A small wheeled robot carries its three wheels a side between two upright plates. This is the outboard one. Datum: the centre wheel's axis, on the plate's inboard face; x along the robot, y up.

- Centre shaft: flanged ball bearing, 28.575 mm outside, at (0, 0), 500 N radial.
- End wheels: fixed 3/8 in axle bolts at (±295, 3.6).
- Spacing rods with 1/4 in screws at (±177.8, 19) and (±88.9, -6.3).
- Belt pulleys 73 mm across turn on the centre axis and one end axis, within 5 mm of the inboard face.
- Each end enters a channel-shaped end plate, open from y = -22.9 to 56.8, with its web at x = ±407.3. The end plates stop 22.1 mm outboard of the datum face. Their screws stand 15.75 mm outboard of it, at x = ±393.7 above and below, and at ±368.3 above.
- Users bolt their own equipment along both edges with 10-32 screws.
- Indoor use; 1,600 a year.

The plate is a beam with a bearing in its middle. I cut it from 3 mm 5052 sheet by laser and bend it to a channel 79.1 mm high and 808 mm long, which enters the end plates with 0.6 mm of play.

Both flanges turn outboard and end flush with the end plates. Turned inboard, the lower one would cut into the pulleys. Each has 32 holes at 25.4 mm pitch, which serve the end plates' screws and the users' equipment.

With 500 N at mid-span the bending moment is about 98 N m, and the stress at the bored middle section is about 19 MPa. The many holes therefore cost nothing that matters.

A laser edge is too rough for a bearing, so the seat is bored after bending, 0.02 mm tight, with a 0.3 mm lead-in on the inboard side where the bearing enters. The web also has further holes and two slots.

The part in build123d (millimetres):

```python
"""Outer plate."""

import math
from functools import cache
from build123d import *

IN = 25.4
SHEET = 3
BEND_R = 3
LEAD_IN = 0.3  # chamfer of bores and seats
LOW = (Align.CENTER, Align.CENTER, Align.MIN)
HOLE_10 = 5.1
HOLE_QUARTER = 6.6
HOLE_AXLE = 9.7
FRAME_W = 27 * IN
FRAME_H = 3.375 * IN
Z_TOP = 133  # top of the side plates
NEST_PLAY = 0.6  # of the side plates in the end plates, and of the launcher between the inner plates; the bolts draw it up
END_Z = Z_TOP + SHEET - FRAME_H  # underside of the end plates
Z_BOTTOM = END_Z + SHEET + NEST_PLAY
LAUNCHER_W = 18.25 * IN
INNER_W = LAUNCHER_W + NEST_PLAY  # between the inner plates
BAY = 3.375 * IN  # between inner and outer plate
PLATE_L = 808
WHEEL_R, CENTRE_DROP = 3 * IN, 0.14 * IN
PLATE_UP, PLATE_DOWN = Z_TOP - WHEEL_R, Z_BOTTOM - WHEEL_R  # side plates' edges from the centre axle
OUTER_FLANGE = (FRAME_W - INNER_W) / 2 - SHEET - BAY
GRID = IN / 2  # pitch of the end plates' holes
END_HOLES_Y = [(k - 26.5) * GRID for k in range(54)]
OUTER_ROW_Y = END_HOLES_Y[-1]
FLANGE_HOLES_X = [(k - 15.5) * IN for k in range(32)]
ROW_UP, ROW_MID, ROW_DOWN = 44.5, 19, -6.3  # rows of web holes, from the centre axle
STANDOFF_AT = [(-7 * IN, ROW_MID), (-3.5 * IN, ROW_DOWN), (3.5 * IN, ROW_DOWN), (7 * IN, ROW_MID)]
CROSS_ROD_AT = [(-8 * IN, ROW_DOWN), (8 * IN, ROW_DOWN)]
BELT_PITCH = 5
BELT_TEETH = 160
PULLEY_TEETH = 42
BELT_CENTRES = (BELT_TEETH - PULLEY_TEETH) * BELT_PITCH / 2
BELT_TILT = math.asin(CENTRE_DROP / BELT_CENTRES)
AXLE_X = BELT_CENTRES * math.cos(BELT_TILT)
R6 = (3 / 8 * IN, 7 / 8 * IN, 9 / 32 * IN)
R8 = (IN / 2, 9 / 8 * IN, 5 / 16 * IN)
METAL_PRESS = 0.02
BOLT_CIRCLE_R = 15 / 16 * IN


def outline(*corners):
    """A face through corners (x, y) or (x, y, radius), facing +z."""
    if sum(a[0] * b[1] - b[0] * a[1] for a, b in zip(corners, corners[1:] + corners[:1])) < 0:
        corners = corners[::-1]
    with BuildSketch() as face:
        Polygon(*[c[:2] for c in corners], align=None)
        for x, y, radius in [c for c in corners if len(c) > 2]:
            fillet(face.vertices().sort_by_distance((x, y, 0))[0], radius)
    return face.sketch


def bent(line, t):
    """The section of sheet t thick along its middle line; a bend is (x, y, inner radius)."""
    points = [Vector(*p[:2]) for p in line]
    normals = [Vector(0, 0, 1).cross(b - a).normalized() for a, b in zip(points, points[1:])]
    sides = {1: [], -1: []}
    for corner, point, before, after in zip(line, points, normals[:1] + normals, normals + normals[-1:]):
        for side, edge in sides.items():
            at = point + (before + after) * (side * t / 2 / (1 + before.dot(after)))
            edge.append((at.X, at.Y, *[r + t * (side * before.cross(after).Z < 0) for r in corner[2:]]))
    return outline(*sides[1], *sides[-1][::-1])


def both_ways(points):
    """The points and their mirror images across x = 0."""
    return list(points) + [(-p[0], *p[1:]) for p in points[::-1] if p[0]]


WEB_HOLES = both_ways(
    [(k * 2 * IN, ROW_UP, HOLE_10) for k in range(2, 8)]
    + [(k * 2 * IN, ROW_DOWN, HOLE_10) for k in (3, 5, 6, 7)]
    + [(x, y, HOLE_QUARTER) for x, y in STANDOFF_AT + CROSS_ROD_AT + [(7 * IN, ROW_UP), (7 * IN, ROW_DOWN)] if x > 0]
    + [(AXLE_X, CENTRE_DROP, HOLE_AXLE), (223, 1, HOLE_AXLE), (194, 1.5, HOLE_AXLE), (163, 1.5, HOLE_AXLE), (108, 0, HOLE_AXLE)]
    + [(AXLE_X + BOLT_CIRCLE_R, CENTRE_DROP, 7), (AXLE_X - BOLT_CIRCLE_R, CENTRE_DROP, 7), (258, ROW_MID + 1, R8[1]), (218, ROW_MID + 1, R6[1])]
    + [(277, 37, 3.6), (269, 36, 3.6), (241, 8.5, 3.6), (241, 0.5, HOLE_10), (289, 45, 3.6), (289, -7, 3.6), (166, 45, 3.6), (166, -7.5, 3.6)]
)
OUTER_HOLES = WEB_HOLES + both_ways([(0, ROW_UP, HOLE_10), (2 * IN, ROW_UP, HOLE_10), (2 * IN, ROW_DOWN, HOLE_10), (39, 28, HOLE_10), (39, 2, HOLE_10), (26, 0, 3.6), (20, 5, 3.6), (25, 37, 3.6)])
OUTER_SLOTS, OUTER_SLOT = [(35, 41, -40), (-35, 41, 40)], (15, HOLE_10)
OUTER_SEAT = (0, 0, R8[1] - METAL_PRESS)
OUTER_FLANGE_HOLE = OUTER_ROW_Y - FRAME_W / 2 + OUTER_FLANGE


def channel(up, down, reach_up, reach_down):
    """The section of a plate whose web lies on z = 0, with a flange at each edge."""
    top, bottom, web = up - SHEET / 2, down + SHEET / 2, SHEET / 2
    return Plane.YZ * bent([(top, reach_up), (top, web, BEND_R), (bottom, web, BEND_R), (bottom, reach_down)], SHEET)


def flange_holes(y, places, d=HOLE_10):
    """Screw holes at (x, z) through the flange whose upper face lies at y."""
    with BuildSketch(Plane.XZ.offset(-y)) as holes:
        with Locations(*places):
            Circle(d / 2)
    return holes.sketch


def outer_slots():
    with BuildSketch() as slots:
        for x, y, turn in OUTER_SLOTS:
            with Locations((x, y)):
                SlotOverall(*OUTER_SLOT, rotation=turn)
    return slots.sketch


@cache
def make_outer_plate():
    with BuildPart() as plate:
        extrude(channel(PLATE_UP, PLATE_DOWN, OUTER_FLANGE, OUTER_FLANGE), PLATE_L / 2, both=True)
        with BuildSketch():
            add(outer_slots())
            for x, y, d in OUTER_HOLES + [OUTER_SEAT]:
                with Locations((x, y)):
                    Circle(d / 2)
        extrude(amount=SHEET, mode=Mode.SUBTRACT)
        Cone(OUTER_SEAT[2] / 2 + LEAD_IN, OUTER_SEAT[2] / 2, LEAD_IN, align=LOW, mode=Mode.SUBTRACT)
        for y in (PLATE_UP, PLATE_DOWN + SHEET):
            extrude(flange_holes(y, [(x, OUTER_FLANGE_HOLE) for x in FLANGE_HOLES_X]), SHEET, mode=Mode.SUBTRACT)
    return plate.part


result = make_outer_plate()
```
